- Carries the foot of a boom that leads an optical fibre away behind a robot.
- It stands on the top of a flat aluminium bar, 76 mm wide and 15.9 mm thick, which can be welded. The post's axis meets the bar 34 mm from its rear edge.
- From there the axis leans to the rear, at 44 degrees to the bar's top.
- At 96 mm along the axis an aluminium eye block is fixed square to it. The block is 40 mm wide and holds the boom.
- The fibre can pull with 100 N in any direction at the boom's tip, 565 mm straight behind the post's foot and level with it.
- Wet, dirty air. The firm builds ten a year.

A fibre pull of 100 N on 565 mm loads the foot with 57 N m, and it can come from any side. The post is therefore a stout bar, 28 × 19.05 mm. Sideways, its weaker direction, the pull bends the leaning post with 57 × cos 44° = 41 N m and twists it with 57 × sin 44° = 40 N m. That makes 41,000 / (28 × 19.05² / 6) = 24 MPa in bending and 40,000 / (0.23 × 28 × 19.05²) = 17 MPa in shear, together √(24² + 3 × 17²) = 38 MPa. The foot is welded, and 6061-T6 yields at about 110 MPa beside a weld, so a margin of 2.9 remains.

The outline is a trapezium, plasma-cut from 19.05 mm plate. One end is cut square for the eye block, the other at 44 degrees to lie flat on the bar. The cut gives both angles, and no jig is needed to set the lean.

The slanted foot covers 40 mm of the 76 mm bar, which leaves room for the weld in front and behind. The eye block is wider than the post, so its fillet welds have a ledge too.

CAD program (OpenSCAD, mm):

```openscad
// Boom post. x runs up the post from the middle of its foot.

$fn = 96;

plate_19 = 19.05;
post_angle = 136;
post_length = 96;

half = 14;

module post() {
    rotate([90, 0, 0])
        linear_extrude(height = plate_19, center = true)
            polygon([
                [half / tan(post_angle), -half],
                [post_length, -half],
                [post_length, half],
                [-half / tan(post_angle), half]
            ]);
}

post();
```
